A hand blender's 6 mm shaft turns at up to 13,000 rpm inside a steel tube, and at each end of the tube one of these parts must carry its bush and keep food and wash water out; that makes 300,000 a year. The tube has a 19.3 mm JS7 seat from 1.5 to 10.5 mm inside its weld line, with a mouth opening to 19.5 mm, and beyond that line a steel neck flares from 20.5 mm inside to 24.2 mm at 8.7 mm out. It takes a 6 x 16 x 7 lip seal at the outer face, a 21 x 1.5 O-ring, and a 6 x 10 x 10 bush with a 14 x 2 flange, with room above the flange for a 0.5 mm washer and a 0.7 mm circlip, and no fastener may show on the food side.

Seal and bush must share one axis, so the holder is turned from stainless 303 bar, which cuts freely, and both seats are bored in one chucking.

It is held by its fit alone. A land of 19.34 mm js7 overlaps the tube's seat by 7 mm with 0.019 to 0.061 mm of interference; the force to press it out is to be tested. The end is chamfered to lead in.

A brim, 24.2 mm wide and 0.8 mm thick, stops in the flared neck. The O-ring sits on a 21 mm collar right behind it, so no deep crevice is open to food.

Inside come the 16 mm seal seat, 7 mm deep, then a 14.5 mm recess, 4.5 mm deep, for flange, washer and circlip, and then the 10 mm bore. The holder is 19 mm long, so the bush stands out by 0.5 mm and a thrust washer can bear on bronze there too.

The model, in CadQuery:

```python
"""Bearing holder. z = 0 is its outer face, 9.5 mm outside the tube's weld line, and z runs into the tube."""

import cadquery as cq

SEAT_D = 19.3
HOLDER_L = 19
HOLDER_FIT = 0.04
BRIM_D, BRIM_T, COLLAR_D, COLLAR_L = 24.2, 0.8, 21, 3.3  # the holder's brim closes the flared neck, with a 21 x 1.5 O-ring right behind it
SEAL_D = 16
SEAL_W = 7
BUSH_D = 10
BUSH_DEPTH = 11.5
FLANGE_BORE = 14.5

brim, collar, land = BRIM_D / 2, COLLAR_D / 2, (SEAT_D + HOLDER_FIT) / 2

result = (
    cq.Workplane("XZ")
    .polyline([
        (SEAL_D / 2 + 0.2, 0), (brim, 0), (brim, BRIM_T), (collar, BRIM_T), (collar, COLLAR_L),
        (land, COLLAR_L + 2), (land, HOLDER_L - 1), (land - 0.2, HOLDER_L),
        (BUSH_D / 2, HOLDER_L), (BUSH_D / 2, BUSH_DEPTH + 0.5), (BUSH_D / 2 + 0.5, BUSH_DEPTH),
        (FLANGE_BORE / 2, BUSH_DEPTH), (FLANGE_BORE / 2, SEAL_W), (SEAL_D / 2, SEAL_W), (SEAL_D / 2, 0.6),
    ])
    .close()
    .revolve(360, (0, 0, 0), (0, 1, 0))
)
```
